On the flat side of a robot's column, six lines of 8 to 20 mm come out of a cast 92 mm hole and must turn into a conduit that runs along the wall. We need the housing round that turn, 400 a year. Take the hole's centre on the wall as datum, x along the conduit, z up. The conduit's fitting faces +x, centred 28 mm below the hole and 52 mm off the wall; it has a 66 mm square flange, a 44 mm bore and four M5 screws on a 52 mm square. The wall has M8 threads at (−93, 15), (35, −64) and (−60, 85). The column's own disc, which turns with it, has its top 104 mm below the hole, and a cylinder swings past 125 mm off the wall. A flat lid must open the whole front for threading cables. Behind the hole the column is hollow, and open to spray and dust at its top. IP65.

The lines have to leave the wall, bend and line up with the conduit, so I use nearly all the depth: 100 mm, which leaves room for the lid in front of the cylinder. The outline is about 236 by 214 mm and reaches back behind the hole, so the thick lines can swing wide.

It is sand-cast in A356, mouth down, so the pattern draws straight out and no core is needed. Walls are about 13 mm at the rim, to hold the lid's four M6 threads, and the floor is 10 mm. Back, rim and the conduit's face are milled flat; liquid gasket seals back and lid. The three M8 screws sit inside the box, so their holes are behind the seal. Left open round the lines, the wall's 92 mm hole would let in spray and dust from the hollow column, and the hood would miss IP65. So a split rubber seal for the six lines comes with the hood, 96 mm across and 24 mm long. It is squeezed into that hole before the hood goes on, and bedded in liquid gasket, as the hole is rough from the sand. Its front lies 15 mm behind the wall's face, which gives the lines 67 mm instead of 52 mm to bend up to the conduit's middle; the wall is 30 mm thick, so it still grips the seal over 15 mm. The 44 mm bore matches the fitting and leaves no step for a cable to catch on.

CAD program (FreeCAD, mm):

```python
"""Cable hood. Liquid gasket seals its back on the column, and its lid; a split rubber seal round the lines closes the wall's hole. The centre of the wall's hole is at (-455, 700, 0) here; x runs along the conduit, y is up and z leads off the wall."""

import math
import FreeCAD as App
import Part
from FreeCAD import Vector

HOOD_HOLE = (-455, 700)
HOOD_SIDE = [(-600, 604, 14), (-614, 705, 30), (-545, 818, 16), (-470, 818, 16), (-378, 712, 16), (-378, 604, 14)]
HOOD_D, HOOD_WALL, HOOD_SPOUT = 100, 13, (52, 672)
HOOD_LID_SCREWS, HOOD_SCREWS = [(-588, 614), (-507, 809), (-387, 702), (-440, 613)], [(-548, 715), (-420, 636), (-515, 785)]
CONDUIT_BORE = 44
FITTING_SCREWS = 52
BOX_FLOOR, BOX_PARTING = 10, 7


def grid(w, h):
    return [(-w / 2, -h / 2), (w / 2, -h / 2), (w / 2, h / 2), (-w / 2, h / 2)]


def outline(points, z):
    """A closed wire at height z through convex corners (x, y, radius)."""
    turns = []
    for before, here, after in zip(points[-1:] + points[:-1], points, points[1:] + points[:1]):
        p, r = Vector(here[0], here[1], z), here[2]
        a = (Vector(before[0], before[1], z) - p).normalize()
        b = (Vector(after[0], after[1], z) - p).normalize()
        half = a.getAngle(b) / 2
        run = r / math.tan(half)
        turns.append((p + a * run, p + (a + b).normalize() * (r / math.sin(half) - r), p + b * run))
    edges = []
    for turn, following in zip(turns, turns[1:] + turns[:1]):
        edges.append(Part.Arc(*turn).toShape())
        edges.append(Part.LineSegment(turn[2], following[0]).toShape())
    return Part.Wire(edges)


def inset(points, by):
    """The clockwise, convex outline with every side moved inward."""
    out = []
    for before, here, after in zip(points[-1:] + points[:-1], points, points[1:] + points[:1]):
        p = Vector(here[0], here[1], 0)
        a = (p - Vector(before[0], before[1], 0)).normalize()
        b = (Vector(after[0], after[1], 0) - p).normalize()
        moved = p + Vector(a.y + b.y, -a.x - b.x, 0) * (by / (1 + a.dot(b)))
        out.append((moved.x, moved.y, max(here[2] - by, 1)))
    return out


def drafted(points, parting, levels, taper):
    """A prism through the levels that tapers away from the parting height."""
    slope = math.tan(math.radians(taper))
    return Part.makeLoft([outline(inset(points, abs(z - parting) * slope), z) for z in levels], True, True)


form = drafted(HOOD_SIDE, BOX_PARTING, [0, BOX_PARTING, HOOD_D], 1)
cavity = drafted(inset(HOOD_SIDE, HOOD_WALL + 4), BOX_FLOOR, [BOX_FLOOR, BOX_FLOOR + HOOD_D], -1.2)
hood = form.cut(cavity)

# the wall's hole
hood = hood.cut(Part.makeCylinder(45, BOX_FLOOR + 1, Vector(*HOOD_HOLE, -0.5)))

# the spout's milled pocket and bore
spout = Vector(HOOD_SIDE[-1][0] - 3, HOOD_SPOUT[1], HOOD_SPOUT[0])
pocket = Part.makeBox(4, 72, 72, spout - Vector(0, 36, 36))
pocket = pocket.makeFillet(6, [e for e in pocket.Edges if abs(e.Length - 4) < 1e-6])
hood = hood.cut(pocket)
hood = hood.cut(Part.makeCylinder(CONDUIT_BORE / 2, HOOD_WALL + 4, spout - Vector(HOOD_WALL + 4, 0, 0), Vector(1, 0, 0)))

# M5 holes for the conduit fitting
for y, z in grid(FITTING_SCREWS, FITTING_SCREWS):
    hood = hood.cut(Part.makeCylinder(2.5, HOOD_WALL + 2, spout + Vector(0, y, z), Vector(-1, 0, 0)))

# M6 holes for the lid, with the 5 mm drill 2 mm deeper than the thread
for x, y in HOOD_LID_SCREWS:
    top = Vector(x, y, HOOD_D)
    hood = hood.cut(Part.makeCylinder(3, 12, top, Vector(0, 0, -1)))
    hood = hood.cut(Part.makeCylinder(2.5, 14, top, Vector(0, 0, -1)))

# clearance holes for the M8 screws into the column
for x, y in HOOD_SCREWS:
    hood = hood.cut(Part.makeCylinder(4.5, BOX_FLOOR, Vector(x, y, 0)))

result = hood
Part.show(result)
```
